Needed: the upper half of a robotic mower's watertight box, 10,000 a year. Datum: middle plane x, drive axle y (rear positive), lawn z; mm.

- Closes a tub with a 3 mm rim, 292 × 540 outside, from y −380 to 160, corners R95 in front and R40 behind, top at z 163. A 4.5 mm sponge cord lies on the rim and wants squeezing by a third. Fourteen screw bosses outside the rim end at z 166: at (±90, −382), at x ±155.5 with y −285, −195, −110, 0 and 105, and at (±55, 169.5).
- Carries a control console on a flat gasket, 140 wide. The gasket's plane passes through z 220.5 at y −240 and rises 2° toward the rear. Ten screws come from below.
- A lift frame, 108 wide, rises through that plane to z 229, between y −298 and −214.
- Holds the outer shell at (±168, −240) and (±168, −58), both z 208, and (±168, 62), z 198. The mower weighs 11 kg and may be lifted by its shell.
- Holds a camera at (±25, 147), z 208, and two sockets and a vent with M12 threads.
- Must withstand water jets.

The sealing faces decide the shape. The roof lies exactly in the console's plane, so that its gasket rests on a flat face, and is opened only as far as lift frame and console need. Behind y 10 it steps down to z 190, which leaves height for the camera above.

At the edge a groove straddles the tub's rim and hangs 4 mm over it on both sides. Its roof is at 166, so the cord is squeezed from 4.5 to 3 when the flange meets the bosses.

Six hollow towers stand outside the hood and carry the shell. Their screws go up from below and never enter the sealed room. Lifted by the shell, each tower takes 108 / 6 = 18 N on average, and two ribs tie it to the hood against sideways knocks.

I mould it in ABS, 3 mm thick. It lies hidden under the shell, so it needs no sun-proof plastic. Hood, towers and camera posts all draw upward in a mould without side cores.

CAD program (build123d, mm):

```python
"""Lid."""

import math
from build123d import *

WALL = 2.5  # small covers and trim
CHASSIS_WALL = 3
BIG, SMALL = (3.9, 8, 3.1, 4.4), (2.9, 6, 2.35, 3.4)
CAMERA_POST = (25, 147)
CAMERA_FOOT = 208
BODY_SCREWS = ((168, -240, 208), (168, -58, 208), (168, 62, 198))
CONSOLE_Y, CONSOLE_Z, CONSOLE_TILT = -240, 247, 2
CONSOLE = Location((0, CONSOLE_Y, CONSOLE_Z), (CONSOLE_TILT, 0, 0))  # ROOF_Z, LID_OPENING and CONSOLE_SCREWS count from this tilted origin
ROOF_Z = -26.5
CONSOLE_SCREW_X = 60
LID_OPENING = ((88, -76, 103), (115, -20, 28))  # (width, from y, to y): wider round the lift frame
STOP_FLOOR = -7
CONSOLE_SCREWS = ((36, -108, -WALL), *((CONSOLE_SCREW_X, y, -WALL) for y in (-36, 36, 98)), (16, 139, STOP_FLOOR - WALL))
TUB_HALF = 146
TUB_FRONT = -380
TUB_REAR = 160
TUB_CORNERS = (95, 40)
RIM_Z = 163
LID_Z = 166
LID_LOW = 190
LID_STEP_Y = 10
EAR = 9.5  # from the wall to the lid's screws
LID_SCREWS = ((90, -382), *((TUB_HALF + EAR, y) for y in (-285, -195, -110, 0, 105)), (55, TUB_REAR + EAR))
LID_SOCKETS = ((-22, 100), (22, 100))
VENT = (-80, 62)


def lean(length, degrees):
    return abs(length) * math.tan(math.radians(degrees))


def both(points):
    """The points and their mirror images across the middle plane."""
    return [(side * p[0], *p[1:]) for p in points for side in (-1, 1)]


def peg(d, z0, z1, at=(0, 0), draft=0.6):
    """A round boss or core pin, d across at z0, that narrows by its draft toward z1."""
    plane = Plane((*at[:2], z0), z_dir=(0, 0, z1 - z0))
    if not draft:
        return Solid.make_cylinder(d / 2, abs(z1 - z0), plane)
    return Solid.make_cone(d / 2, d / 2 - lean(z1 - z0, draft), abs(z1 - z0), plane)


def block(w, l, z0, z1, at=(0, 0), r=0, draft=1.0):
    """A w x l block with corner radius r at z0, that narrows by its draft toward z1."""
    with BuildPart() as shape:
        with BuildSketch(Plane.XY.offset(z0)), Locations(at[:2]):
            RectangleRounded(w, l, r) if r else Rectangle(w, l)
        extrude(amount=abs(z1 - z0), dir=(0, 0, z1 - z0), taper=draft)
    return shape.part


def rib(start, end, root, z0, z1, draft=0.6):
    """A rib from one point to another, root thick at z0."""
    run = Vector(*end[:2]) - Vector(*start[:2])
    return Pos(*start[:2]) * Rot(Z=math.degrees(math.atan2(run.Y, run.X))) * block(run.length, root, z0, z1, (run.length / 2, 0), draft=draft)


def tub_plan(grow, z0, z1, draft):
    """The tub's outline, grown outward at z0."""
    with BuildPart() as shape:
        with BuildSketch(Plane.XY.offset(z0)) as view:
            with Locations((0, (TUB_FRONT + TUB_REAR) / 2)):
                Rectangle(2 * (TUB_HALF + grow), TUB_REAR - TUB_FRONT + 2 * grow)
            fillet(view.vertices().group_by(Axis.Y)[-1], TUB_CORNERS[1] + grow)
            fillet(view.vertices().group_by(Axis.Y)[0], TUB_CORNERS[0] + grow)
        extrude(amount=abs(z1 - z0), dir=(0, 0, z1 - z0), taper=draft)
    return shape.part


def ears(spots, d, z0, z1):
    """A round tab at each spot, tied back to the tub's outline."""
    nearest = lambda x, y: (max(min(x, TUB_HALF - TUB_CORNERS[0]), TUB_CORNERS[0] - TUB_HALF), max(min(y, TUB_REAR - TUB_CORNERS[1]), TUB_FRONT + TUB_CORNERS[0]))
    return [shape for p in spots for shape in (peg(d, z0, z1, p, 1), rib(p, nearest(*p[:2]), d - 0.4, z0, z1, 1))]


def lid_body(inset):
    """The lid's hood as if it were solid: its roof lies in the console's plane, and steps down under the tail."""
    with BuildPart() as body:
        add(tub_plan(-4 - inset + lean(inset * 3, 3), LID_Z - inset * 3, 235, 3))
        add(CONSOLE * block(400, 900, ROOF_Z - inset, 60, draft=0), mode=Mode.SUBTRACT)
        add(block(400, 300, LID_LOW - inset, 260, (0, LID_STEP_Y - inset + 150), draft=-8), mode=Mode.SUBTRACT)
    return body.part


def lid_holes():
    """The opening under the console and the holes of its screws, cut upright through the sloping roof."""
    y = lambda local: (CONSOLE * Pos(0, local, ROOF_Z)).position.Y
    opening = [block(w, y(b) - y(a), 240, 205, (0, (y(a) + y(b)) / 2), 8) for w, a, b in LID_OPENING]
    return opening + [peg(BIG[3] + 0.7, 240, 205, (x, y(local))) for x, local, _ in both(CONSOLE_SCREWS)]


wall = CHASSIS_WALL
top, towers, groove_foot = LID_Z + wall, both(BODY_SCREWS), RIM_Z - 4
with BuildPart() as lid:
    add([lid_body(0), tub_plan(3.6, LID_Z, top, 1), tub_plan(3.6, LID_Z, groove_foot, 1), *ears(both(LID_SCREWS), 12, LID_Z, top), *ears(towers, 22, LID_Z, top)])
    add([peg(16, z, LID_Z + 1, (x, y), -1.5) for x, y, z in towers])
    add([rib((x, y + dy), (math.copysign(TUB_HALF - 12, x), y + dy), 2.6, LID_Z + 1, (z if y < LID_STEP_Y else LID_LOW) - 4) for x, y, z in towers for dy in (-4.5, 4.5)])
    add([peg(SMALL[1], CAMERA_FOOT, LID_LOW - 1, p, -0.6) for p in both([CAMERA_POST])] + [rib(*both([CAMERA_POST]), 2.2, LID_LOW - 1, CAMERA_FOOT - 3)])
    add([peg(SMALL[2] + 0.15, CAMERA_FOOT, LID_LOW + 1, p, 0.5) for p in both([CAMERA_POST])], mode=Mode.SUBTRACT)
    add([lid_body(wall), tub_plan(0.8, groove_foot, LID_Z, 1) - tub_plan(-3.65, LID_Z, groove_foot, 1)], mode=Mode.SUBTRACT)
    add([shape for x, y, z in towers for shape in (peg(11, z - wall, LID_Z, (x, y), -1.5), peg(BIG[3], z, z - wall, (x, y)))], mode=Mode.SUBTRACT)
    add([peg(BIG[3], top, LID_Z, p) for p in both(LID_SCREWS)] + [peg(12.3, LID_LOW, LID_LOW - wall, p) for p in (*LID_SOCKETS, VENT)] + lid_holes(), mode=Mode.SUBTRACT)

result = lid.part
```
